A prosthetic hand turns on its forearm base by hand, against friction. This part centres the joint and passes the spring's force into the base.

- The base has a 1.8 mm thick web with a 12.5 mm bore, chamfered 0.3 mm at both ends. The part turns in that bore and bears on the web's underside.
- The hand's M10 × 0.75 stud comes down through the bore. It has two flats, 9 mm apart, and ends 6.9 mm below the web's underside.
- Under the part, on the stud, lie a disc spring (20 mm outside, 10.2 mm bore, 1.1 mm high as set), whose rim presses on the part with 500 N, and two nuts, each 2 mm thick.
- The part must turn with the stud, so that friction can't work the nuts loose.
- Below the web the base is 34 mm wide inside.
- The joint is turned many times a day and gets no upkeep.
- 800 a year.

The washer has to slide under 500 N and also be the joint's journal, so I make it of phosphor bronze, turned in one piece with its hub.

- The hub is 12.46 mm across, a running fit in the 12.5 mm bore. At 1.5 mm long it ends 0.3 mm short of the web's upper face and can't touch the hand.
- The flange is 21 mm across, so the spring's 20 mm rim lies fully on it. Less the 0.3 mm chamfers on its rim and on the web's bore, it bears on the web from 13.1 to 20.4 mm across, and presses with 500 N / 192 mm² = 2.6 MPa.
- Spring and nuts take 5.1 mm of the 6.9 mm of stud. A 1.5 mm flange leaves the stud 0.3 mm proud of the last nut.
- The hole is broached, 10.1 mm round with flats 9.1 mm apart. It slides over the thread and still turns with the stud. The hub keeps 1.2 mm of wall round it.

CAD program (build123d, mm):

```python
"""Keyed washer. Turns with the stud; its hub is the joint's journal in the base's web.

z runs up toward the hand from the face that the spring presses on; the web's underside is at z = 1.5.
"""

from build123d import *

EDGE = 0.3  # lead-in chamfer
RUN = 0.04  # a running fit, off the shaft
END_PLAY = 0.05
STUD_D = 10
STUD_FLAT = 4.5
KEYED_WASHER_D, KEYED_WASHER_T, WASHER_HUB_D, WASHER_HUB_L = 21, 1.5, 12.5, 1.5
KEYED_WASHER_STEPS = [(KEYED_WASHER_D, KEYED_WASHER_T), (WASHER_HUB_D - RUN, WASHER_HUB_L)]


def length(steps):
    return sum(step for _, step in steps)


def contour(steps, bore=False, blind=False, edge=EDGE):
    """(r, z) along a stepped shaft or bore from z = 0, with a chamfer on each corner that stands out."""
    way, points, z = 1 if bore else -1, [], 0
    beyond = [steps[0][0] + 4 * way, *(d for d, _ in steps), 0 if blind else steps[-1][0] + 4 * way]
    for k, (d, step) in enumerate(steps):
        low, high = (max(min(edge, (other - d) * way / 6, step / 4), 0) for other in (beyond[k], beyond[k + 2]))
        points += [(d / 2 + way * low, z), (d / 2, z + low)] if low else [(d / 2, z)]
        z += step
        points += [(d / 2, z - high), (d / 2 + way * high, z)] if high else [(d / 2, z)]
    return points


def half_section(points):
    """What lies between a contour and the z axis, to be revolved."""
    with BuildSketch(Plane.XZ) as sketch:
        Polygon((0, points[0][1]), *points, (0, points[-1][1]), align=None)
    return sketch.sketch


def keyed_hole(bore, flats, play):
    with BuildSketch() as sketch:
        Circle((bore + play) / 2)
        Rectangle(flats + play, 2 * bore, mode=Mode.INTERSECT)
    return sketch.sketch


def keyed_washer_hole():
    return keyed_hole(STUD_D, 2 * STUD_FLAT, 2 * END_PLAY)


with BuildPart() as washer:
    revolve(half_section(contour(KEYED_WASHER_STEPS)))
    extrude(keyed_washer_hole(), length(KEYED_WASHER_STEPS), mode=Mode.SUBTRACT)

result = washer.part
```
